Please design the cylinder barrel for a 20 t hand-pumped press. Heights are from its lower end.

A 60 mm piston travels 145 mm, its seal working between 89 and 242 mm. Above it is oil at 694 bar, below it air. The cap seats at 292 mm; it has an M64 x 2 thread 22 mm long and a 59.9 mm spigot, sealing at 253 to 259 mm. Into the lower end go a 61 mm guide, 30 mm long, and over it a collar with an M75 x 1.5 thread, 18 mm deep. These take 196 kN if the ram is pumped to its stop.

Otherwise that force pushes the barrel up against a plate lying at 105.8 to 131.2 mm. The plate has an 80.1 mm bore and, underneath, a recess 94.5 mm wide and 10 mm deep, with a 2.5 mm chamfer between them. Above it there is 96 mm of width for 4.8 mm, then 84 mm. The barrel must turn in the plate at assembly, to line up a pipe. Damp garages; 1,500 a year.

The barrel holds 694 bar and passes 196 kN into the plate. I turn it from 42CrMo4 tube, hone the 60 mm bore for the seal, and paint the outside from the collar's thread up to the flange. The threads, the flange's upper face and all the outside above it are masked and then greased against the damp: the plate's bore leaves only 0.05 mm each side, less than a coat of paint.

A 94 x 10 mm flange sits in the plate's recess and takes the thrust, at 196 kN / 1,105 mm² = 177 MPa. A circlip above the plate carries the weight. The barrel can therefore still be turned to its pipe, and there is no weld to distort the bore.

Above the flange it is 80 mm across, which leaves 2 mm each side in the 84 mm space. The circlip's groove, 76.5 mm in diameter, is the thinnest place under pressure: 69.4 MPa x (38.25² + 30²) / (38.25² - 30²) = 291 MPa of hoop stress. With the ram on its stop, the relief behind the collar's thread carries 196 kN / 1,229 mm² = 160 MPa.

A 3 mm taper leads the cap's seal into the bore. A 2 mm hole, 33 mm up, vents the air under the piston.

The part in build123d (millimetres):

```python
"""Barrel."""

import math
from collections import namedtuple
from build123d import *

UP = (Align.CENTER, Align.CENTER, Align.MIN)
NY = (0, -1, 0)
Groove = namedtuple("Groove", "root width corner", defaults=[0])


def inch(size):
    """A size of inch stock, in mm."""
    return round(25.4 * size, 3)


THIN = 4.76
EDGE_BREAK = 0.4  # turned edges that a hand meets
NOTCH_Z = 1589
SEAT_Z = NOTCH_Z - THIN
BORE = 60
BARREL_D, BARREL_Z0, BARREL_L, BARREL_FLARE, BARREL_FLARE_D = 78, 1453, 292, 6, 88
BARREL_TOP_D = 80  # above its flange
BARREL_FLANGE_D, BARREL_FLANGE, BARREL_ROOT_R = 94, 10, 2.5  # sunk in the support plate; its root bears 420 MPa at rated force
SUPPORT_T = inch(1)
SUPPORT_Z = SEAT_Z - SUPPORT_T
CIRCLIP_T = 2.5
CIRCLIP_GROOVE = Groove(76.5, 2.65)
COLLAR_THREAD_L = 18
COLLAR_THREAD = 75
CAP_PITCH = 2
THREAD_RELIEF = 3.15
BARREL_RELIEF = Groove(COLLAR_THREAD - 2.3, THREAD_RELIEF + 0.5, 0.5)  # its wall bears 160 MPa with the ram on its stop
CAP_THREAD = 64
CAP_THREAD_L = 22
GUIDE_D = 61
GUIDE_L = 30
VENT_D = 2
VENT_Z = GUIDE_L + 3


def outline(corners, mode=Mode.ADD):
    """A polygon in the open sketch, whichever way round its corners are listed."""
    area = sum(a[0] * b[1] - b[0] * a[1] for a, b in zip(corners, [*corners[1:], corners[0]]))
    Polygon(*(corners if area > 0 else corners[::-1]), align=None, mode=mode)


def corners_at(sketch, places):
    return [v for v in sketch.vertices() if any(math.dist((v.X, v.Y), p) < 0.01 for p in places)]


def turned(steps):
    """The half section of a piece turned about z, from (diameter, z) corners; a third number is that corner's radius."""
    with BuildSketch(Plane.XZ, mode=Mode.PRIVATE) as section:
        outline([(d / 2, z) for d, z, *r in steps])
        for d, z, r in (corner for corner in steps if len(corner) == 3):
            fillet(corners_at(section, [(d / 2, z)]), r)
    return section.sketch


def cut_groove(groove, d, z, align=Align.MIN):
    """A square groove in that diameter of the open part; z is its lower flank, or what align says."""
    with BuildSketch(Plane.XZ, mode=Mode.PRIVATE) as section:
        with Locations((groove.root / 2, z)):
            Rectangle(abs(d - groove.root) / 2, groove.width, align=(Align.MIN if d > groove.root else Align.MAX, align))
        if groove.corner:
            fillet(section.vertices().group_by(Axis.X)[0 if d > groove.root else -1], groove.corner)
    revolve(section.sketch, Axis.Z, mode=Mode.SUBTRACT)


def drill(at, along, d, depth, point=True):
    """A drilled hole in the open part; without its point it is flat-bottomed."""
    with Locations(Plane(at, z_dir=along)):
        Cylinder(d / 2, depth, align=UP, mode=Mode.SUBTRACT)
        if point:
            with Locations((0, 0, depth)):
                Cone(d / 2, 0, 0.3 * d, align=UP, mode=Mode.SUBTRACT)


shoulder, land, relief = SUPPORT_Z - BARREL_Z0, COLLAR_THREAD_L + 0.5, BARREL_L - CAP_THREAD_L - 3
thrust = shoulder + BARREL_FLANGE
with BuildPart() as barrel:
    revolve(turned([(GUIDE_D + 1, 0), (COLLAR_THREAD - 2, 0), (COLLAR_THREAD, 1), (COLLAR_THREAD, land),  # M75 x 1.5
                    (BARREL_D - 2 * EDGE_BREAK, land), (BARREL_D, land + EDGE_BREAK), (BARREL_D, shoulder - BARREL_FLARE), (BARREL_FLARE_D, shoulder - 1),
                    (BARREL_FLARE_D, shoulder), (BARREL_FLANGE_D - 2 * EDGE_BREAK, shoulder), (BARREL_FLANGE_D, shoulder + EDGE_BREAK),
                    (BARREL_FLANGE_D, thrust - 0.5), (BARREL_FLANGE_D - 1, thrust), (BARREL_TOP_D, thrust, BARREL_ROOT_R),
                    (BARREL_TOP_D, BARREL_L - 1), (BARREL_TOP_D - 2, BARREL_L), (CAP_THREAD, BARREL_L), (CAP_THREAD, relief),  # M64 x 2
                    (CAP_THREAD - CAP_PITCH, relief), (BORE, relief - 3), (BORE, GUIDE_L + 0.1), (GUIDE_D, GUIDE_L + 0.1), (GUIDE_D, 0.5)]), Axis.Z)
    cut_groove(BARREL_RELIEF, COLLAR_THREAD, land, Align.MAX)
    cut_groove(CIRCLIP_GROOVE, BARREL_TOP_D, SEAT_Z + CIRCLIP_T / 2 - BARREL_Z0, Align.CENTER)
    cut_groove(Groove(CAP_THREAD + 0.5, THREAD_RELIEF), CAP_THREAD, relief)
    drill((0, BARREL_D / 2, VENT_Z), NY, VENT_D, BARREL_D / 2)  # vents the room under the piston

result = barrel.part
```
